Behind the sloping screen of a generator runs a seam, and the mains supply lies below it. This seal keeps spilled water and ethanol out. Datum: middle of the screen's lower edge, on the back of the metal screen carrier; y across, s up the slope.

- Carrier: outer edges y ±122 and s 142.5, upper corners R12. The seal is fixed to its back before assembly.
- Top shell: the flat end of its 3 mm wall faces the carrier, 0.7 mm away once assembled. It starts at s 86.5 on each side and runs over the top. The shell is slid into place down the slope, behind the carrier. Its inner edge lies between y 119.1 and 119.9 at the sides, and at s 140 above.
- Chassis: the bend of its flange, at y ±117.1 one millimetre behind the carrier, must not be touched.

It stays squeezed for the unit's life at 15 to 40 °C. Quantity: 1,000 a year.

Only the two sides and the top have a shell wall to seal against, so the gasket is an arch, open at the bottom: 244 mm wide and 56 mm high.

Closed-cell foam doesn't soak up what is spilled. It comes in sheet with adhesive on one side, and a steel-rule die cuts the arch in one stroke, with no joint at the corners.

The foam is 1 mm thick and the gap 0.7 mm, so it is squeezed by 30%. Foam of 0.7 mm or less would only touch, or not even that.

The top shell slides down the slope with its wall 0.3 mm deep in the foam, and could roll it up or tear it. So the shell must be held 1 mm toward the unit's rear as it slides, which opens the gap to 1.5 mm. Once down, it is pushed forward and held there until its screws are tight, as the foam pushes it back.

The strip is 4 mm wide and starts flush with the carrier's edge. It reaches in to y ±118, at least 1 mm past the wall's inner edge, so that edge presses on foam everywhere and at least 2.1 mm of the wall seals. It also stays 0.9 mm clear of the chassis bend. The corners are R12 outside and R8 inside about one centre, which keeps the width even.

CAD program (build123d, mm):

```python
"""Screen gasket. Follows the top shell's rim behind the screen carrier; drawn at its free thickness.

x is across and y up the slope, from the middle of the screen's lower edge.
z = 0 is the face toward the top shell; z = 1 lies on the carrier's back.
"""

from math import cos, radians, sin, tan
from build123d import *

WIDTH = 245
HEIGHT = 101
SHELL_H = 36.5
EDGE_R = 12
SLOPE, RISE = 53, 37  # of the screen; of the top shell behind it, square to the screen
SCREEN_X = 279.5
SCREEN_Z = 30.5
SCREEN_L = 143
GASKET_T = 1
GASKET_W = 4
KNEE_X = 192
RIGHT = (0, 1, 0)
SCREEN = Plane((SCREEN_X, 0, SCREEN_Z), RIGHT, (sin(radians(SLOPE)), 0, cos(radians(SLOPE))))


def up_screen(x, z):
    return SCREEN.to_local_coords(Vector(x, 0, z)).Y


def outline(*corners):
    """A face from corners (x, y) or (x, y, radius)."""
    with BuildSketch() as face:
        with BuildLine():
            Polyline(*[corner[:2] for corner in corners], close=True)
        make_face()
        for x, y, radius in (corner for corner in corners if len(corner) == 3):
            fillet(face.vertices().sort_by_distance((x, y, 0))[0], radius)
    return face.sketch


RIM_Z = HEIGHT - SHELL_H
RIM_KNEE = KNEE_X - (RIM_Z - SHELL_H) * tan(radians(RISE / 2))
CARRIER_EDGE, CARRIER_TOP = WIDTH / 2 - 0.5, SCREEN_L - 0.5  # of the screen carrier


def mirrored(half):
    return half + [(-y, *rest) for y, *rest in reversed(half)]


end, inner = up_screen(RIM_KNEE, RIM_Z) + 1, CARRIER_EDGE - GASKET_W
with BuildPart() as gasket:
    with BuildSketch():
        add(outline(*mirrored([(inner, CARRIER_TOP - GASKET_W, EDGE_R - GASKET_W), (inner, end, 1), (CARRIER_EDGE, end, 1), (CARRIER_EDGE, CARRIER_TOP, EDGE_R)])))
    extrude(amount=GASKET_T)

result = gasket.part
```
